- Two 16 × 1.5 mm stainless pipes carry a spray nozzle beyond the end of a boxed arm. This piece should make them at least a third stiffer against up-and-down shaking.
- Datum: the nozzle's axis and mid-height; distances are backward and upward.
- The box ends 358 mm back. Its far wall is 3 mm thick, its outer face 4.5 mm outside the upper pipe.
- The upper pipe lies at 87 mm height to 352 mm back, falls to 7 mm height at 252 mm back, then runs level to the nozzle block's face, 18 mm back.
- The pipe's outer side is free.
- Hot mist; six needed yearly.

The pipe stays in one upright plane as it drops, so a flat plate can follow it with no bending. I cut it by laser from 3 mm 304, which welds to the pipe and stands the wet.

It lies against the pipe's outer side and is 18 mm high along the level runs. That gives 3 × 18³ / 12 = 1,458 mm⁴. The two pipes have 3,630 mm⁴ between them, so they become 40% stiffer.

The rib starts at the box's end, where it overlaps half the wall's thickness and is welded to it, so the load goes on into the box. It ends at the nozzle block's face. Its corners have radii of 10 to 40 mm to follow the pipe's bends, and both rims are chamfered, as the piece is easily grabbed.

CAD program (CadQuery, mm):

```python
"""Nozzle rib, drawn lying flat: x runs forward from the nozzle's axis, y up from its mid-height, and z from the rib's outer face toward the pipe."""

import cadquery as cq

EDGE_BREAK = 0.3
FEED_Z = 87
BOX_END = -358
BOX_T = 3
NOZZLE_PIPE_Z = 7
NOZZLE_KNEES = (-352, -252)
NOZZLE_FLATS = 36
RIB_H = 18

(x0, x1), h, end = NOZZLE_KNEES, RIB_H / 2, -NOZZLE_FLATS / 2

# corners (x, y, radius), with radius 0 where the corner is sharp
corners = [
    (BOX_END, FEED_Z + h, 0),
    (BOX_END, FEED_Z - h, 0),
    (x1 - 3, NOZZLE_PIPE_Z - h, 40),
    (end, NOZZLE_PIPE_Z - h, 0),
    (end, NOZZLE_PIPE_Z + h, 0),
    (x1 + 3, NOZZLE_PIPE_Z + h, 30),
    (x0 + 6, FEED_Z + h, 10),
]

# it carries the box's far side on along the upper pipe
rib = cq.Workplane("XY").polyline([(x, y) for x, y, _ in corners]).close().extrude(BOX_T)
for x, y, radius in corners:
    if radius:
        rib = rib.edges("|Z").edges(cq.selectors.NearestToPointSelector((x, y, BOX_T / 2))).fillet(radius)

# chamfers the rims of the plate's two outer faces
rib = rib.faces("|Z").edges().chamfer(EDGE_BREAK)

result = rib
```
